- Joins a camera head's tilt shaft to the camera plate. From the shaft hub's end face on the tilt axis: x across, y toward the camera, z up.
- Hub: two M4 screws at z ±6, two 4 mm dowels at x ±6.
- Plate: slides along x; foot 50 wide, 55° flanks, floor z 61.5, far foot edge y 57.35.
- Near side: sliding jaw, 45.5 long, on 4 mm pins (x ±7.5, z 58.1), an 8.1 mm plunger between them.
- Cap over the plunger: 26.2 wide, back y −6.5, from z 48.5, M2 at x ±7.9, z 52. A 24.5 mm paddle hangs below, inner face y −15.8.
- Release pin: 6 mm, along y, x 23.3, z 57.8.
- Focus stud: 10 mm, along x, y 66, z 61; its lever pivots at (−15, 84).
- The body beneath reaches 52.1 from the axis.
- Load: 6.8 kg at y 32, 120 from the axis, at any tilt to 90°.
- 1,500 a year.

Upright and platform are one piece, so no joint can give at the corner between them. It is milled from a sawn L-shaped 6061 extrusion, which spares cutting the L out of a block. The fixed rail and the floor are cut from above in one set-up.

The platform's underside is at z 54. It passes the body with 1.9 mm to spare and leaves 7.5 mm under the plate for jaw pins and release pin.

The upright is 34.6 mm wide. A recess for cap and paddle leaves a web of 5 mm at the neck, with a rib on each side that makes it 9.5 deep. With the platform level, 67 N × 45 mm = 3.0 N m bends it, at about 17 MPa.

At 90° the dowels carry the turning load: 8.1 N m / 12 mm = 675 N each. They are pressed 4.5 mm into the arm, at 38 MPa.

The part in FreeCAD (millimetres):

```python
"""Arm. The brief's datum, the hub's end face on the tilt axis, lies at (0, -88.5, 55) here."""

import math
import FreeCAD as App
import Part
from FreeCAD import Vector

TILT_Z = 55  # the tilt axis runs along y at this height
ARM_BOLT_R = 6  # two M4 above and below, two dowels beside
ARM_R = 17.3  # half its width
ARM_FACE_Y, ARM_NECK_Y, HUB_OUT_Y, HUB_IN_Y = -107.5, -98, -98.7, -88.5
ARCH_Z, SHOULDER_SLOPE = 99.3, 33
CROWN_Y, CROWN_R, CROWN_KNEE_R, CROWN_SLOPE = -98.5, 6, 9, 26  # the shoulder's flat top is a wedge, and the rail's chamfer runs round it
RECESS_W, RECESS_Y = 26.4, -103
UNDER_Z, FLOOR_Z, RAIL_Z, RAIL_CHAMFER = 109, 116.5, 123, 3.6
NEAR_Y, NARROW_Y, WIDE_Y, NOTCH_Y = -87, -28.5, -11.8, -16.8
LEFT_X, RIGHT_X, SCALLOP_X = -33.5, 41.7, 2.5
ARM_SIDE = [(ARM_FACE_Y, 140), (ARM_FACE_Y, 70.5, 6), (HUB_OUT_Y, 63.5, 7), (HUB_OUT_Y, 30), (HUB_IN_Y, 30), (HUB_IN_Y, 70.5, 6), (ARM_NECK_Y, 79, 6), (ARM_NECK_Y, 98, 18), (NEAR_Y - 1.2, UNDER_Z, 2.5), (-83.5, UNDER_Z), (-83.5, 140)]
LIP_X, LIP_DROP = -41, 3
RAMP_X, RAMP_Y, RAMP_DROP = 28, (-70, -40.3), 3.6
DOVETAIL = 55
RAIL_LAND = 1
NEAR_RAIL_Y = -81
FAR_RAIL_Y = -35
UNDERCUT = (RAIL_Z - RAIL_LAND - FLOOR_Z) / math.tan(math.radians(DOVETAIL))
STOP_XY = (-20.5, -43.8)
RELEASE_X, RELEASE_Z, RELEASE_SCREW_Y, RELEASE_TRAVEL = 23.3, 112.75, -72, 7.5
RELEASE_D, RELEASE_Y = 6, (-96, -62)  # 6.5 across would leave only 0.5 of the floor above it
RELEASE_SPRING = dict(wire=0.5, outer=5.5, coils=10, free=23, fitted=17)
JAW_POCKET = (25.6, -85.2, -73.8, 1.6)
JAW_NOTCH = (9, -89)
JAW_Z, JAW_PIN, JAW_PIN_X, JAW_PIN_Y = 113.1, (4, 24), (-7.5, 7.5), -92.8  # two guide pins keep the jaw from tipping
PLUNGER_HEAD_D = 8.1
JAW_NUT = (3, 5.5, 4)
JAW_NUT_Y = -79
JAW_SPRING = dict(wire=0.6, outer=4.4, coils=5, free=11, fitted=8)
SEAT_Y, SEAT_LOW, SEAT_HIGH, SEAT_R = -95, 103.5, 119, 2.2  # the shoulder cap's stepped seat
CAP_RECESS_Y = -104
CAP_SCREWS = [(-7.9, 107), (7.9, 107)]
PIVOT_PLAY = 0.03
PAST_CENTRE = 5
PADDLE_MAGNET, PADDLE_MAGNET_Z, PADDLE_MAGNET_SUNK = (8, 2), 73, 1.5  # a pair of them keeps the empty paddle shut with 4 N at its end
ROD_D, ROD_YZ, ROD_DEPTH_X = 10, (-22.5, 116), -23
LEVER_XY, LEVER_R, LEVER_THROW, LEVER_OPEN = (-15, -4.5), 5, 2, 50
LEVER_T = 3
LEVER_STEP = 6.5
EAR_TOP = 113
LEVER_STUD = dict(d=4, thread=(3, 4), head=(7, 1.3))
LEVER_STUD_SUNK = 1.4
PAD_STACK_L = 2.9
PAD_Z = 117.3
PAD_D = 8.1
PAD_FLANGE_T = 0.8
PAD_NOSE_D = 7
PAD_BUTTON_T = 1.4
TIGHT = -0.02
CLEAR = {2: 2.4, 2.5: 2.9, 3: 3.4, 4: 4.5}
CAP_HEAD = {2: (3.8, 2, 1.5), 3: (5.5, 3, 2.5), 4: (7, 4, 3)}  # across, high, key
X, Y, Z = Vector(1, 0, 0), Vector(0, 1, 0), Vector(0, 0, 1)


def tan(degrees):
    return math.tan(math.radians(degrees))


def polar(radius, degrees):
    return radius * math.cos(math.radians(degrees)), radius * math.sin(math.radians(degrees))


def xy(u, v, w):
    return Vector(u, v, w)


def xz(u, v, w):
    """The plane of x and z; it faces -y."""
    return Vector(u, -w, v)


def yz(u, v, w):
    return Vector(w, u, v)


def outline(corners, plane, height):
    """A face through corners (u, v) or (u, v, corner radius)."""
    points = [Vector(c[0], c[1], 0) for c in corners]
    bends = []
    for i, c in enumerate(corners):
        p = points[i]
        radius = c[2] if len(c) > 2 else 0
        if radius:
            a = (points[i - 1] - p).normalize()
            b = (points[(i + 1) % len(points)] - p).normalize()
            half = a.getAngle(b) / 2
            reach = radius / math.tan(half)
            middle = p + (a + b).normalize() * (radius / math.sin(half) - radius)
            bend = [p + a * reach, middle, p + b * reach]
        else:
            bend = [p]
        bends.append([plane(q.x, q.y, height) for q in bend])
    edges = []
    for i, bend in enumerate(bends):
        if len(bend) == 3:
            edges.append(Part.Arc(*bend).toShape())
        edges.append(Part.LineSegment(bend[-1], bends[(i + 1) % len(bends)][0]).toShape())
    return Part.Face(Part.Wire(edges))


def slot(u, v, between, radius, plane, height):
    """A slot along v about (u, v), its round ends' centres between apart."""
    low, high = v - between / 2, v + between / 2

    def at(a, b):
        return plane(a, b, height)

    return Part.Face(Part.Wire([
        Part.LineSegment(at(u + radius, low), at(u + radius, high)).toShape(),
        Part.Arc(at(u + radius, high), at(u, high + radius), at(u - radius, high)).toShape(),
        Part.LineSegment(at(u - radius, high), at(u - radius, low)).toShape(),
        Part.Arc(at(u - radius, low), at(u, low - radius), at(u + radius, low)).toShape(),
    ]))


def prism(corners, plane, start, end):
    """The outline, drawn on plane, from start to end along the plane's normal."""
    return outline(corners, plane, start).extrude(plane(0, 0, end - start))


def slab(x0, x1, y0, y1, z0, z1):
    return Part.makeBox(x1 - x0, y1 - y0, z1 - z0, Vector(x0, y0, z0))


def ruled(*faces):
    return Part.makeLoft([f.OuterWire for f in faces], True, True)


def bore(point, way, d, depth):
    """A hole's cylinder from point along way."""
    return Part.makeCylinder(d / 2, depth, point, way)


def counterbored(point, way, d, depth, sunk):
    return [bore(point, way, CLEAR[d], depth), bore(point, way, CAP_HEAD[d][0] + 0.5, sunk)]


def seat(point, way, d, depth, lead=0.3):
    """A reamed or bored hole with its lead-in."""
    return [bore(point, way, d, depth), Part.makeCone(d / 2 + lead, d / 2, lead, point, way)]


ARM_BOLTS, ARM_DOWELS = [(0, ARM_BOLT_R), (0, -ARM_BOLT_R)], [(ARM_BOLT_R, 0), (-ARM_BOLT_R, 0)]
ARM_DOWEL_SUNK = 4.5
ARM_BOLT_SUNK = 4.2
RAILS = [(LEFT_X, NEAR_Y, 4), (RIGHT_X, NEAR_Y, 8), (RIGHT_X, NARROW_Y, 6), (SCALLOP_X, NARROW_Y, 8), (SCALLOP_X, 10), (LEFT_X, 10)]
BACK_EDGE = [(10, 20), (10, NOTCH_Y), (-4.5, NOTCH_Y, 2.2), (-7.5, WIDE_Y, 0), (-20, WIDE_Y, 3), (-24.5, NOTCH_Y + 0.5, 4), (-30, NOTCH_Y + 0.5, 3), (-37, NOTCH_Y - 6.5), (-37, 20)]
LIP = [(-32, -80.5), (-32, -35.5), (-36.5, -39.5, 12), (LIP_X - 1.6, -58, 30), (-36.5, -76.5, 12)]
JAW_SPRING_Y = JAW_NUT_Y + JAW_NUT[2]
JAW_SPRING_END, JAW_PIN_END = JAW_SPRING_Y + JAW_SPRING["fitted"], JAW_PIN_Y + JAW_PIN[1] + 0.8
PAD_Y = LEVER_XY[1] - polar(LEVER_THROW, PAST_CENTRE)[0] - LEVER_R
PAD_SEAT_Y = PAD_Y - PAD_BUTTON_T - PAD_STACK_L - PAD_FLANGE_T
RELEASE_END = RELEASE_Y[1] + RELEASE_SPRING["fitted"]
BLADE_Y = WIDE_Y - LEVER_XY[1]


def ear():
    """The lug that carries the rod lever; its horn stops the open lever."""
    x, y = LEVER_XY
    stop = App.Rotation(Z, LEVER_OPEN).multVec(Vector(LEVER_STEP, BLADE_Y + LEVER_T, 0))
    return [(x - 5.5, WIDE_Y - 2), (x + 5.5, WIDE_Y - 2), (x + 5.5, y + stop.y - 2.2, 0), (x + stop.x, y + stop.y), (x + stop.x + 1, y + stop.y + 1, 0.5), (x + 5.5, y + 5.5, 1.5), (x - 5.5, y + 5.5, 5)]


def channel():
    near, far, land = NEAR_RAIL_Y, FAR_RAIL_Y, RAIL_Z - RAIL_LAND
    return prism([(near, 130), (near, land), (near - UNDERCUT, FLOOR_Z), (far + UNDERCUT, FLOOR_Z), (far, land), (far, 130)], yz, -50, 50)


def crown(drop):
    """The plan of the shoulder's chamfer, drop under its flat top."""
    out, rail = drop / tan(CROWN_SLOPE), NEAR_Y + RAIL_CHAMFER - drop
    nose = CROWN_Y - out * math.sqrt(2)
    half = [(rail - nose, rail, CROWN_KNEE_R), (70, rail), (70, -70)]
    return outline([(0, nose, CROWN_R + out), *half, *[(-c[0], *c[1:]) for c in half[::-1]]], xy, RAIL_Z - drop)


def arm_skin():
    """Arm, shoulder and platform as one body, before the cap is parted from it."""
    platform = prism(RAILS, xy, UNDER_Z, RAIL_Z)
    top = max(platform.Faces, key=lambda f: f.CenterOfMass.z)
    platform = platform.makeChamfer(RAIL_CHAMFER, top.Edges)
    platform = platform.cut(prism(BACK_EDGE, xy, UNDER_Z, RAIL_Z))
    platform = platform.fuse(prism(ear(), xy, UNDER_Z, EAR_TOP)).removeSplitter()
    platform = platform.fuse(prism(LIP, xy, UNDER_Z, FLOOR_Z)).removeSplitter()
    platform = platform.cut(prism([(LEFT_X, FLOOR_Z), (LIP_X - 1, FLOOR_Z), (LIP_X - 1, FLOOR_Z - LIP_DROP)], xz, 30, 85))
    platform = platform.cut(prism([(RAMP_X, FLOOR_Z), (RIGHT_X, FLOOR_Z - RAMP_DROP), (RIGHT_X, FLOOR_Z)], xz, -RAMP_Y[1], -RAMP_Y[0]))

    arm = slot(0, (ARCH_Z + TILT_Z) / 2, ARCH_Z - TILT_Z, ARM_R, xz, -ARM_FACE_Y).extrude(Y * 25)
    shoulder = slot(0, ARCH_Z - 10, 20, ARM_R, xz, -ARM_FACE_Y).extrude(Vector(0, *polar(29, SHOULDER_SLOPE)))
    arm = arm.fuse(shoulder).removeSplitter()
    arm = arm.common(prism(ARM_SIDE, yz, -20, 20))
    arm = arm.common(ruled(crown(0), crown(15)).fuse(slab(-20, 20, -110, -80, 0, RAIL_Z - 15)).removeSplitter())
    arm = arm.fuse(platform).removeSplitter()
    return arm.cut(channel()).removeSplitter()


def cap_room(gap):
    """The stepped room that the shoulder cap takes, narrower by gap on each side."""
    half = RECESS_W / 2 - gap
    front = prism([(-half, SEAT_LOW + gap, SEAT_R), (half, SEAT_LOW + gap, SEAT_R), (half, 130), (-half, 130)], xz, -SEAT_Y, -CAP_RECESS_Y)
    legs = slab(-half, half, ARM_FACE_Y - 1, CAP_RECESS_Y, SEAT_LOW + gap, 130)
    return front.fuse(legs).fuse(slab(-half, half, SEAT_Y, NEAR_RAIL_Y + 1, SEAT_HIGH, 130)).removeSplitter()


JAW_BORES = [(PLUNGER_HEAD_D + 0.1, JAW_NOTCH[1] + 1), (JAW_SPRING["outer"] + 0.1, JAW_SPRING_END)]  # diameter, end

(wide, back, front, corner), (notch, deep) = JAW_POCKET, JAW_NOTCH
pocket = [(notch / 2, deep, corner), (notch / 2, back, 0), (wide / 2, back, corner), (wide / 2, front, corner)]

cuts = [slab(-RECESS_W / 2, RECESS_W / 2, ARM_FACE_Y - 1, RECESS_Y, TILT_Z, 130), cap_room(0)]
for x, z in ARM_BOLTS:
    cuts += counterbored(Vector(x, RECESS_Y, TILT_Z + z), Y, 4, HUB_IN_Y - RECESS_Y, HUB_OUT_Y + ARM_BOLT_SUNK - RECESS_Y)
for x, z in ARM_DOWELS:
    cuts += seat(Vector(x, HUB_IN_Y, TILT_Z + z), -Y, 4 + TIGHT, ARM_DOWEL_SUNK)
cuts.append(bore(Vector(0, RECESS_Y, PADDLE_MAGNET_Z), Y, PADDLE_MAGNET[0] + 0.1, PADDLE_MAGNET_SUNK))
for x, z in CAP_SCREWS:
    cuts.append(bore(Vector(x, SEAT_Y, z), Y, 2, 9))
for d, end in JAW_BORES:  # the jaw's plunger and spring
    cuts.append(bore(Vector(0, SEAT_Y, JAW_Z), Y, d, end - SEAT_Y))
for x in JAW_PIN_X:  # its guide pins
    cuts.append(bore(Vector(x, SEAT_Y, JAW_Z), Y, JAW_PIN[0] + 0.1, JAW_PIN_END - SEAT_Y))
cuts.append(prism(pocket + [(-x, y, r) for x, y, r in pocket[::-1]], xy, UNDER_Z - 2, SEAT_HIGH))
cuts.append(bore(Vector(RELEASE_X, NEAR_Y, RELEASE_Z), Y, RELEASE_D + 0.1, RELEASE_END - NEAR_Y))
release_slot = slot(RELEASE_X, RELEASE_SCREW_Y + RELEASE_TRAVEL / 2, RELEASE_TRAVEL + 3 - CLEAR[3], CLEAR[3] / 2, xy, FLOOR_Z)
cuts.append(release_slot.extrude(Z * (RELEASE_Z - FLOOR_Z)))
cuts.append(bore(Vector(*STOP_XY, FLOOR_Z), -Z, 3, FLOOR_Z - UNDER_Z))
cuts.append(bore(Vector(12, *ROD_YZ), -X, ROD_D, 12 - ROD_DEPTH_X))  # socket for the focus rod's stud
pad = Vector(LEVER_XY[0], WIDE_Y, PAD_Z)  # rod pad and its disc springs
cuts.append(bore(pad, -Y, PAD_D + 0.1, WIDE_Y - PAD_SEAT_Y))
cuts.append(bore(pad, -Y, PAD_NOSE_D + 0.1, WIDE_Y - ROD_YZ[0]))
pivot = Vector(*LEVER_XY, UNDER_Z)  # the lever's pivot
cuts.append(bore(pivot, Z, LEVER_STUD["head"][0] + 0.5, LEVER_STUD_SUNK))
cuts.append(bore(pivot, Z, LEVER_STUD["d"] + PIVOT_PLAY, EAR_TOP - UNDER_Z))

arm = arm_skin()
for tool in cuts:
    arm = arm.cut(tool)

result = arm.removeSplitter()
Part.show(result)
```
